A small motor stirs milk in a cup, and hangs beside a needle on a lifting arm. Design what joins the motor to the arm.

Datum: the stirrer's axis, at the motor's flange. X right, Y back, Z up.

- Motor: 20 mm can standing above its flange, shaft down, 27 g. A 6 mm boss projects 1.2 mm below; two ears have M2 holes 28 mm apart.
- Arm: a flat front face at Y +1.5, from X -25 to -11.5 and Z +4.5 to +16.5; it may be drilled. Left of it a clamp stands 6 mm forward.
- A coupling turns from 4 mm below the flange.
- The cup rack is lifted out past X +18.
- The stirrer's height must be adjustable by 2 to 3 mm.
- Torque 3 mN m; milk splashes; 100 a year.

The load is tiny, so room decides the shape. A flat plate under the motor, with one tab bent up against the arm's face, needs a single fold in 1.5 mm steel. It is laser-cut, bent, tumbled and powder coated.

The tab is 12 mm wide and stays 1 mm clear of the clamp. An upright slot, 6 x 3.4 mm, takes one M3 screw and gives 3 mm of height.

With the motor's ears along X, the left one would run into the tab. Turned by 35°, that ear stands about 8 mm in front of the axis and clear of it. The plate's slanted outline follows the ears. Its right corner, rounded to 2 mm, ends about 1 mm before the rack's path.

A 6.3 mm hole centres the boss. The ears get 2.4 mm holes for M2 screws with nuts, as 1.5 mm sheet gives M2 threads little hold. The sheet leaves 2.5 mm above the coupling.

The part in build123d (millimetres):

```python
"""Stirrer plate. The slot in its tab sets the stirrer's depth. The brief's datum lies at (18, -22, 144.5) here."""

import math
from build123d import *

UP = (0, 0, 1)
FRONT = (0, -1, 0)
ON_BASE = (Align.CENTER, Align.CENTER, Align.MIN)
SHEET = 1.5
LIP = 16  # a flange's height where none is given; the tab's is 18
M3_FIT = 3.4
TRACK_Y = -22
CUP_PITCH = 40
NEEDLE_X = -22
NEEDLE_D = 3
STIRRER_X = NEEDLE_X + CUP_PITCH
ARM_Z = 149
ARM_H = 12
ARM_FACE = TRACK_Y + NEEDLE_D / 2
TAB_SCREW_X = 0.5
STIRRER_Z, TAB_X = 143, (-6, 6)
STIRRER_PLATE = [(-6, -23.5), (-6, -36), (21, -36), (35.5, -16), (31, -9), (14, -9), (8.5, -14), (8.5, -23.5)]
CAN_EARS = 28
CAN_TURN = 35


def place(point, way=UP, across=None):
    """A location at point, with its z along way."""
    return Location(Plane(point, x_dir=across, z_dir=way))


def slab(xs, ys, zs, mode=Mode.ADD):
    """A block between two values on each axis."""
    with Locations((min(xs), min(ys), min(zs))):
        Box(abs(xs[1] - xs[0]), abs(ys[1] - ys[0]), abs(zs[1] - zs[0]), align=Align.MIN, mode=mode)


def both(size, middle=0):
    return middle - size / 2, middle + size / 2


def on_z(points, z):
    return [(x, y, z) for x, y in points]


def holes(points, way, d, depth=SHEET, mouth=0):
    """Plain holes that run from the points along way, with a 90 degree mouth of that diameter."""
    with Locations(*[place(p, way) for p in points]):
        Cylinder(d / 2, depth, align=ON_BASE, mode=Mode.SUBTRACT)
        if mouth:
            Cone(mouth / 2, d / 2, (mouth - d) / 2, align=ON_BASE, mode=Mode.SUBTRACT)


def windows(points, way, across, size, radius=1, depth=SHEET):
    """Rectangular cut-outs that run from the points along way."""
    with BuildSketch() as window:
        if radius >= size[1] / 2:
            SlotOverall(*size)
        else:
            RectangleRounded(*size, radius)
    with Locations(*[place(p, way, across) for p in points]):
        add(Solid.extrude(window.face(), (0, 0, depth)), mode=Mode.SUBTRACT)


def outline(plane, points):
    """A sketch on plane through the points (a, b) or (a, b, corner radius)."""
    with BuildSketch() as shape:
        Polygon(*[p[:2] for p in points], align=None)
        for p in points:
            if len(p) > 2:
                fillet(shape.vertices().sort_by_distance((p[0], p[1], 0))[0], p[2])
    face = shape.face()
    return plane * (face if face.normal_at().Z > 0 else -face)


def bent(plane, points, t=SHEET):
    """The section of a bent sheet. The points (a, b) or (a, b, inside radius) follow one face; the metal lies to their left."""
    line = [Vector(p[0], p[1]) for p in points]
    ways = [(b - a).normalized() for a, b in zip(line, line[1:])]
    lefts = [Vector(-w.Y, w.X) for w in ways]
    back = [p + (a + b) * (t / (1 + a.dot(b))) for p, a, b in zip(line, [lefts[0], *lefts], [*lefts, lefts[-1]])]
    near, far = [(p.X, p.Y) for p in line], [(p.X, p.Y) for p in back]
    for k in range(1, len(line) - 1):
        r = points[k][2] if len(points[k]) > 2 else t
        outside = ways[k - 1].cross(ways[k]).Z > 0
        near[k], far[k] = (*near[k], r + t * outside), (*far[k], r + t * (not outside))
    return outline(plane, near + far[::-1])


def flange(corner, inward, rise, length, height=LIP, t=SHEET, ears=0):
    """A flange with its reliefs. corner: the middle of its outside edge; inward: into the wall that carries it; ears widen it past the bend."""
    frame = Plane(corner, x_dir=inward, z_dir=Vector(inward).cross(Vector(rise)))
    with Locations(frame):
        slab((-t, 3 * t), (0, t), both(length + 2 * t), Mode.SUBTRACT)
    extrude(bent(frame, [(0, height), (0, 0), (3 * t, 0)], t), length / 2, both=True)
    if ears:
        with Locations(frame):
            slab((0, t), (2.5 * t, height), both(length + 2 * ears))


ARM_MID = ARM_Z + ARM_H / 2
CAN_SCREWS = [(STIRRER_X + r * math.cos(math.radians(CAN_TURN)), TRACK_Y + r * math.sin(math.radians(CAN_TURN))) for r in both(CAN_EARS)]

with BuildPart() as plate:
    extrude(outline(Plane.XY.offset(STIRRER_Z), [(*p, 2) if 0 < k < 7 else p for k, p in enumerate(STIRRER_PLATE)]), SHEET)
    flange((sum(TAB_X) / 2, ARM_FACE, STIRRER_Z), FRONT, UP, TAB_X[1] - TAB_X[0], ARM_Z + ARM_H - STIRRER_Z)
    windows([(TAB_SCREW_X, ARM_FACE, ARM_MID - 0.5)], FRONT, UP, (6, M3_FIT), M3_FIT)
    holes([(STIRRER_X, TRACK_Y, STIRRER_Z)], UP, 6.3)
    holes(on_z(CAN_SCREWS, STIRRER_Z), UP, 2.4)

result = plate.part
```
